At each axle of a pipe crawler, two parallel line shafts carry bevel pinions. The bracket carries both shafts right behind those pinions; with two in each crawler we need 300 a year.

Origin midway between the shafts, on the bracket's face toward the pinions; x points to the pinions, z up. Shafts at y ±11, z 0, in drawn-cup needle bearings 16 mm across and 10 long. The pinions start at x 0.3 and reach 10.5 mm from their axes. With its overhang, a pinion can load its bearing with about 800 N. The bevel wheels beyond leave y ±16 free.

The housing's walls are at y ±22 and its floor at z -29.5. At the front axle its end wall is at x -15, and the corners between that and the side walls are rounded by 9 mm. The floor has a 4 mm dowel at x 12 and M4 threads at x 19 and 40, all at y 0. A cable tray lies on top at z 11.5, held by an M3 screw at x -5. The bracket is lowered in from above with the shafts in place.

An upright with two bores and a foot does this, milled from one block of aluminium so that the bores keep their height over the floor.

The upright is 10 mm thick, the needle bearings' full length. A drawn cup gets its roundness from its seat, and in aluminium it needs a tight one: R7, which is 0.016 to 0.034 under 16. The model's bore is 0.035 under, just past the tight end, so the drawing must ask for 16 R7 and not for the model's size.

Width is the squeeze. The upright is 41.6 mm wide, which leaves 1.2 to each straight wall for lowering it in. Outside each bore that leaves 20.8 - 11 - 8 = 1.8 mm of metal. Between the bores there are 6 mm.

At the front axle the upright's back edges stand in the housing's rounded corners. Left square, they would be 4 and 7.8 mm from the centre of the 9 mm radius, so 8.77 mm away, and clear it by only 0.23 mm. That is too little for lowering it in. So both vertical back edges have a 0.5 mm chamfer. Its corner nearest the wall is 3.5 and 7.8 mm from that centre, so 8.55 mm away, which brings the gap to 0.45 mm. It leaves 1.3 mm of metal outside the bores at the back face, the thinnest place.

The foot points forward, under the pinions and between the bevel wheels, because the floor's holes are there. It is 15 mm wide and 48 long. At 14 high its top is at z -15.5, well below the pinions. The dowel sets the position and two M4 screws hold it down.

The model, in CadQuery:

```python
"""Shaft bracket."""

import math
import cadquery as cq

MOUTH = 0.3
WAIST = 34
WALL = 12
FLOOR = -29.5
SHAFT_Y = 11
PLATE_TOP = 11.5
FOOT_T, FOOT_HALF, FOOT_L, FOOT_DOWEL, FOOT_REAMED, FOOT_SCREWS = 14, 7.5, 48, 12, 4.02, (19, 40)
NEEDLE_PRESS = 0.035  # a drawn cup in light metal takes an R7 seat, 0.016 to 0.034 under; this is just past its tight end
NEEDLES = (8, 16, 10)
BACK_EDGE = 0.5  # the chamfer that takes the upright past the housing's rounded corners
PITCH = {2: 0.4, 2.5: 0.45, 3: 0.5, 4: 0.7, 5: 0.8, 8: 1.25}
CORE = {2: 1.6, 2.5: 2.05, 3: 2.5, 4: 3.3, 5: 4.2, 8: 6.8}
CLEAR = {2: 2.4, 2.5: 2.9, 3: 3.4, 4: 4.5, 5: 5.5}
POINT = math.tan(math.radians(20))  # a 140 degree drill's point


def thread_depths(d, engaged):
    """How deep the tap and the drill go for a screw that reaches so far in."""
    return engaged + 1.6 * PITCH[d], engaged + 3.2 * PITCH[d]


def tapped(place, d, engaged):
    """The cutter for a tapped hole down from this place, ending in the drill's point."""
    tap, drill = thread_depths(d, engaged)
    core = CORE[d] / 2
    return (
        cq.Workplane("XZ", origin=place)
        .polyline([(0, 0), (d / 2, 0), (d / 2, -tap), (core, -tap), (core, -drill), (0, -drill - core * POINT)])
        .close()
        .revolve(360, (0, 0, 0), (0, 1, 0))
    )


SHAFTS = [(-SHAFT_Y, 0), (SHAFT_Y, 0)]

half, thick = WAIST - WALL - 1.2, NEEDLES[2]

block = cq.Workplane("XY", origin=(-thick / 2, 0, FLOOR)).box(
    thick, 2 * half, PLATE_TOP - FLOOR, centered=(True, True, False)
)
upright = block.edges("|X and >Z").fillet(8).intersect(block.edges("|Z and <X").chamfer(BACK_EDGE))

# A foot from x = 0 on the housing's floor, with a dowel hole and two screw holes.
foot = (
    cq.Workplane("XY", origin=(0, 0, FLOOR))
    .box(FOOT_L, 2 * FOOT_HALF, FOOT_T, centered=(False, True, False))
    .faces(">Z")
    .workplane(origin=(0, 0, FLOOR + FOOT_T))
    .pushPoints([(x, 0) for x in FOOT_SCREWS])
    .hole(CLEAR[4])
    .faces("<Z")
    .workplane(origin=(FOOT_DOWEL, 0, FLOOR))
    .cskHole(FOOT_REAMED, FOOT_REAMED + 2 * MOUTH, 90)
)

# Seats with a lead-in at the mouth.
seat = NEEDLES[1] - NEEDLE_PRESS
result = (
    upright.union(foot)
    .copyWorkplane(cq.Workplane("YZ"))
    .pushPoints(SHAFTS)
    .cskHole(seat, seat + 2 * MOUTH, 90, thick)
    .cut(tapped((-thick / 2, 0, PLATE_TOP), 3, 4))
)
```
